- The push-pull rod of a robot's parallelogram: it joins a crank at the shoulder to the tail of the elbow housing.
- 400 a year, one per robot.
- Datum: the line between two parallel pin axes, 1,050 mm apart, in the middle plane of both forks.
- Each fork is 88 mm wide inside. Each pin has a 50 mm journal and runs in two tapered roller bearings, 50 × 80 × 20, with their outer faces 29 mm either side of the middle plane. A 60 × 80 × 7 lip seal lies outside each.
- Between 250 and 700 mm from the crank's pin, the link passes between two discs 70 mm apart, centred on the same plane. With the parallelogram folded, the discs' axis is 211 mm from the pin line; within 170 mm of that axis a bearing and cables fill the gap.
- Near the folded end, a rubber buffer on the lower arm passes one side of the link, 35.1 mm from the middle plane and about 850 mm from the crank's pin.
- Load: 95 kN, pull or push, many times a shift.
- Oil mist and dust; painted.

95 kN along 1,050 mm, with two wide eyes and a slim middle, suits one ductile iron casting. The shank is 64 mm thick and so clears the discs by 3 mm a side. The eyes are 76 mm over their machined faces, 6 mm clear of each fork cheek.

The shank keeps its 64 mm where it passes the arm's buffer, about 850 mm from the crank's pin, and clears it by 3 mm. No collar may stand out there: at 70 mm thick it would pass with only 0.1 mm to spare, which a raw casting can't keep.

Each eye is bored from both sides to an 80 mm press seat, 29 mm deep, for a bearing and its seal. The rib of iron left between the seats takes the bearings' thrust. About 20 mm of metal stands round the seat, and 12 at its mouth.

The shank is bowed to pass outside the bearing and cables between the discs, its middle lying 69 mm off the pin line, so it also bends. There it is 166 mm deep, a channel with 16 mm walls, open on one side, where its core stands in a broad print. The walls close in by 1 mm each toward the mouth, so the channel can't be drawn from the sand without that core. Direct load gives 95,000 / 4,190 = 23 MPa; with bending in both directions the worst corner reaches about 100 MPa. That is well inside ductile iron's yield, but the load reverses many times a shift, so fatigue decides. Iron of the 400 MPa grade stands about ±180 MPa polished and a third less, ±120, with its cast skin: the corner holds, with only a fifth in hand, and no weaker grade will do.

CAD program (FreeCAD, mm):

```python
"""Link."""

import math
import FreeCAD as App
import Part
from FreeCAD import Vector

ARM_LENGTH = 1050  # from the crank's pin, at the origin, to the pin in the elbow's tail
DRAFT, RIDGE_DRAFT = 2, 1.05  # sand castings
SEAT_FIT = 0.04
LEAD = 1  # lead-in of milled seats
SIDES = (-1, 1)
Y_AXIS = Vector(0, 1, 0)


def egg(r0, r1, apart, y):
    """Two circles on the x axis and their tangents."""
    angle = math.acos((r0 - r1) / apart)
    u, v = math.cos(angle), math.sin(angle)
    a, b = Vector(r0 * u, y, r0 * v), Vector(r0 * u, y, -r0 * v)
    c, d = Vector(apart + r1 * u, y, -r1 * v), Vector(apart + r1 * u, y, r1 * v)
    return Part.Wire([Part.Arc(a, Vector(-r0, y, 0), b).toShape(), Part.makeLine(b, c),
                      Part.Arc(c, Vector(apart + r1, y, 0), d).toShape(), Part.makeLine(d, a)])


def section_corners(row):
    """For each corner: the point at the parting, then three points on the rounding."""
    x, a0, a1, b0, b1, r = row
    lean, arcs = math.radians(DRAFT), []
    for a, b, i, j in ((a1, b1, 1, 1), (a0, b1, -1, 1), (a0, b0, -1, -1), (a1, b0, 1, -1)):
        z = a - i * (r + (abs(b) - r) * math.sin(lean)) / math.cos(lean)
        y = b - j * r
        points = [Vector(x, 0, a)]
        for t in (DRAFT, 45, 90):
            t = math.radians(t)
            points.append(Vector(x, y + j * r * math.sin(t), z + i * r * math.cos(t)))
        arcs.append(points)
    return arcs


def section(row):
    """A rounded rectangle across the axis, drafted both ways from the parting."""
    arcs = section_corners(row)
    edges = []
    for rising, falling in (arcs[:2], arcs[2:]):
        edges += [Part.makeLine(rising[0], rising[1]),
                  Part.Arc(rising[1], rising[2], rising[3]).toShape(),
                  Part.makeLine(rising[3], falling[3]),
                  Part.Arc(falling[3], falling[2], falling[1]).toShape(),
                  Part.makeLine(falling[1], falling[0])]
    return Part.Wire(edges)


def even(rows, level_ends, count=17):
    """Rows at even steps, on curves that pass through the given ones and never overshoot."""
    rates = [[(v - u) / (b[0] - a[0]) for u, v in zip(a, b)] for a, b in zip(rows, rows[1:])]
    first, last = ([1] + [0] * 5 if level_ends else rate for rate in (rates[0], rates[-1]))
    slopes = [first, *([2 * p * q / (p + q) if p * q > 0 else 0 for p, q in zip(a, b)] for a, b in zip(rates, rates[1:])), last]
    out = []
    for i in range(count):
        x = rows[0][0] + (rows[-1][0] - rows[0][0]) * i / (count - 1)
        k = max(k for k in range(len(rows) - 1) if rows[k][0] <= x)
        h = rows[k + 1][0] - rows[k][0]
        t = (x - rows[k][0]) / h
        out.append([(1 + 2 * t) * (1 - t) ** 2 * a + t * (1 - t) ** 2 * h * p + t * t * (3 - 2 * t) * b + t * t * (t - 1) * h * q
                    for a, b, p, q in zip(rows[k], rows[k + 1], slopes[k], slopes[k + 1])])
    return out


def flow(rows, level_ends=False):
    """A cast body lofted through rows (level, from and to across, from and to along the pull, corner radius)."""
    return Part.makeLoft([section(row) for row in even(rows, level_ends)], True, False, False, 8)


def barrel(row, side):
    """The round skin that closes an end, about the pull."""
    arcs = section_corners(row)
    upper, lower = (arcs[0], arcs[3]) if side > 0 else (arcs[1], arcs[2])
    x, b0, b1 = row[0], row[3], row[4]
    half = Part.Wire([Part.makeLine(Vector(x, b1, 0), upper[3]),
                      Part.Arc(upper[3], upper[2], upper[1]).toShape(),
                      Part.makeLine(upper[1], upper[0]),
                      Part.makeLine(lower[0], lower[1]),
                      Part.Arc(lower[1], lower[2], lower[3]).toShape(),
                      Part.makeLine(lower[3], Vector(x, b0, 0))])
    return half.revolve(Vector(x, 0, 0), Y_AXIS, 180).Faces


LINK_EYE, LINK_SEAT, LINK_WALL = 38, 80 - SEAT_FIT, 16
# The shank is 64 thick all along, with no collar: it clears the discs and the arm's buffer by 3
LINK_ROWS = [(0, -60, 60, -32, 32, 12), (90, -56, 92, -32, 32, 12), (200, -28, 134, -32, 32, 12), (360, -14, 152, -32, 32, 12), (570, -26, 134, -32, 32, 12),
             (780, -54, 102, -32, 32, 12), (915, -58, 58, -32, 32, 12), (ARM_LENGTH, -60, 60, -32, 32, 12)]


def link_skin():
    faces = barrel(LINK_ROWS[0], -1) + barrel(LINK_ROWS[-1], 1)
    for face in flow(LINK_ROWS, level_ends=True).Faces:
        box = face.BoundBox
        if box.XLength < 0.1:  # the open ends, closed by the barrels
            continue
        if box.YLength < 0.1:  # the flat top and bottom
            faces += Part.makeFace(face.OuterWire, "Part::FaceMakerBullseye").Faces
        else:
            faces.append(face)
    sewn = Part.makeCompound(faces)
    sewn.sewShape()
    body = Part.Solid(sewn.Shells[0])

    height = LINK_EYE - 10
    narrowing = height * math.tan(math.radians(DRAFT))
    eyes = []
    for side in SIDES:
        eyes.append(Part.makeLoft([egg(53, 24, 44, side * 10),
                                   egg(53 - narrowing, 24 - narrowing, 44, side * LINK_EYE)], True, True))
        eyes.append(Part.makeCone(53, 53 - narrowing, height, Vector(ARM_LENGTH, side * 10, 0), Vector(0, side, 0)))
    return body.fuse(eyes)


def link_room():
    """The channel, with its mouth toward +Y"""
    rows = [(x, a + LINK_WALL, b - LINK_WALL, -32 + LINK_WALL, 90 - LINK_WALL, 24 - LINK_WALL)
            for x, a, b, *_ in LINK_ROWS[1:-1]]
    # the end walls are drafted both ways from the parting
    reach = 100
    fall = reach * math.tan(math.radians(RIDGE_DRAFT))
    x0, x1 = rows[0][0] + 0.5, rows[-1][0] - 0.5
    points = [(x0, 0), (x0 + fall, -reach), (x1 - fall, -reach), (x1, 0), (x1 - fall, reach), (x0 + fall, reach), (x0, 0)]
    ends = Part.Face(Part.makePolygon([Vector(x, y, -300) for x, y in points])).extrude(Vector(0, 0, 600))
    return flow(rows).common(ends)


def eye_bore(x):
    """The cored hole of an eye and the milled seats at both its ends"""
    r, floor = LINK_SEAT / 2, LINK_EYE - 29
    cored = 36 - (36 - 34) * floor / 70
    half = [(0, LINK_EYE + LEAD), (r + 2 * LEAD, LINK_EYE + LEAD), (r, LINK_EYE - LEAD), (r, floor), (cored, floor)]
    points = half + [(36, 0)] + [(u, -v) for u, v in reversed(half)] + half[:1]
    profile = Part.Face(Part.makePolygon([Vector(x + u, v, 0) for u, v in points]))
    return profile.revolve(Vector(x, 0, 0), Y_AXIS, 360)


def make_link():
    return link_skin().cut([link_room(), eye_bore(0), eye_bore(ARM_LENGTH)])


result = make_link()
Part.show(result)
```
